- Job: carries a gearmotor on the wall of a dry box and brings its output shaft out into pool water. One per unit, 50,000 a year.
- Datum: shaft axis and the wall's inner face, z outward, in mm.
- Wall: z 0 to 5, with a hole that clears M20 x 1. A 4 mm thick M20 x 1 nut clamps it from outside. An O-ring 29 x 2.5 seals on the inner face.
- Gearbox cover: zinc, front at z -4, bore 24.00 through to z -8, with a 0.8 countersink at the back.
- Shaft: 7.96. Its 14 mm thrust washer runs against the hub at z -6.6.
- Shaft seal 8 x 14 x 4, inner side at z -3.5.
- Flanged bush: body 14.5, 8 long in all, outer face at z 8.8; flange 16.5 x 2.
- Loads at a jam: 5.5 N m into the wall, 160 N on the bush.

Seal, bush, thread and wall joint all share one axis, so the part is turned from hexagon bar. Brass cuts cleanly and suits the thread. CW617N can lose zinc in chlorinated water, so it needs a soak test.

The O-ring sets the hexagon. Its groove is 33.7 mm outside, which leaves 1.15 mm at the flats of a 36 mm bar. At 1.9 mm deep it squeezes the cord by 24%. Water comes from the hole, so the ring is backed by the groove's outer wall.

The 24.04 mm spigot is knurled and pressed into the cover. A 0.8 mm lip behind it is flared into the countersink and stops it backing out.

Inside, the bores step down from the front: 16.7 for the flange, 14.5 for the bush, 14 for the seal and 8.5 round the shaft. The seal therefore goes in first and rests on a shoulder. The wall is 2 mm at the thread relief and about 1 mm under the thread beside the flange.

The part in CadQuery (millimetres):

```python
"""Hub. Here z = 0 lies 6.2 inside the wall's inner face, so a height in the brief is 6.2 less than here."""

import math
import cadquery as cq

LEAD_IN = 0.4
PRESS = 0.04
COVER_T = 2.2
HUB_SEAT_D = 24
HUB_END = -1.8
STAKE = 0.8
SHIM_T = 0.5
OUTPUT_END_PLAY = 0.2  # set by the choice of the front shim
WHEEL_REAR = -9
WHEEL_HUB_L = 6.6
SHAFT_COLLAR_T = 1.4
BUSH_L = 8
HUB_THRUST = WHEEL_REAR + WHEEL_HUB_L + SHAFT_COLLAR_T + OUTPUT_END_PLAY / 2 + SHIM_T
HEX_AF = 36
HEX_T = 4
HEX_BEVEL = 0.3
HUB_THREAD = 20
HUB_FRONT = 15.3
HUB_RELIEF_D, HUB_RELIEF_W, HUB_RELIEF_R = 18.5, 2, 0.6
LIP_D = 23.9
LIP_T = 0.8
RING_GROOVE_ID, RING_GROOVE_OD, RING_GROOVE_DEEP = 27.5, 33.7, 1.9  # 24% of squeeze, 83% full, 1% tight on the ring's outside
FLANGE_ROOM_D = 16.7
FRONT_BUSH_FRONT = 15
FRONT_BUSH_D, BUSH_FLANGE_T = 14.5, 2  # this leaves the hub a wall of 2 at the thread's relief
SEAL_D, SEAL_W, SEAL_LEAD, HUB_BORE = 14, 4, 0.7, 8.5
SEAL_FOOT = FRONT_BUSH_FRONT - BUSH_L - SEAL_W - 0.3


def tan(angle):
    return math.tan(math.radians(angle))


def turned(*points):
    """A closed outline of (radius, z) points, revolved about z."""
    return cq.Workplane("XZ").polyline(points).close().revolve(360, (0, 0, 0), (0, 1, 0))


def hub_body():
    """The hub without the lip on its inner end."""
    face, seat = COVER_T + HEX_T, (HUB_SEAT_D + PRESS) / 2
    crest, relief = HUB_THREAD / 2, HUB_RELIEF_D / 2
    flange_seat, bush_foot = FRONT_BUSH_FRONT - BUSH_FLANGE_T, FRONT_BUSH_FRONT - BUSH_L
    flange_room, bush, bore = FLANGE_ROOM_D / 2, FRONT_BUSH_D / 2, HUB_BORE / 2

    hexagon = (
        cq.Workplane("XY", origin=(0, 0, COVER_T))
        .polygon(6, HEX_AF / math.cos(math.radians(30)))
        .extrude(HEX_T)
        .faces(">Z").edges().chamfer(HEX_BEVEL)
    )
    spigot = turned(
        (0, HUB_THRUST), (LIP_D / 2, HUB_THRUST), (seat, HUB_THRUST + LEAD_IN), (seat, face), (relief, face),  # knurled spigot
        (relief, face + HUB_RELIEF_W), (crest, face + HUB_RELIEF_W), (crest, HUB_FRONT - 0.7),
        (crest - 0.7, HUB_FRONT), (0, HUB_FRONT),
    )
    ring_groove = (  # for the O-ring 29 x 2.5 that seals against the motor box's wall
        cq.Workplane("XY", origin=(0, 0, face))
        .circle(RING_GROOVE_OD / 2)
        .circle(RING_GROOVE_ID / 2)
        .extrude(-RING_GROOVE_DEEP)
    )
    room = turned(
        (0, HUB_FRONT), (flange_room + 0.3, HUB_FRONT), (flange_room, HUB_FRONT - 0.3), (flange_room, flange_seat),
        (bush + 0.3, flange_seat), (bush, flange_seat - 0.3), (bush, bush_foot),
        (SEAL_D / 2, bush_foot - SEAL_LEAD), (SEAL_D / 2, SEAL_FOOT),  # H8, for a shaft seal 8 x 14 x 4
        (bore, SEAL_FOOT), (bore, HUB_THRUST + LEAD_IN), (bore + LEAD_IN, HUB_THRUST), (0, HUB_THRUST),
    )
    return (
        hexagon.union(spigot)
        .edges("%CIRCLE").filter(lambda e: abs(e.radius() - relief) < 0.0025)
        .fillet(HUB_RELIEF_R)
        .cut(ring_groove)
        .cut(room)
    )


seat, inner, knee = HUB_SEAT_D / 2, LIP_D / 2 - LIP_T, HUB_END + STAKE - LIP_T * tan(22.5)
lip = turned(
    (inner, HUB_THRUST), (LIP_D / 2, HUB_THRUST), (seat, HUB_END + STAKE), (seat + STAKE, HUB_END),  # the lip, flared and flattened
    (inner + knee - HUB_END, HUB_END), (inner, knee),
)

result = hub_body().union(lip)
```
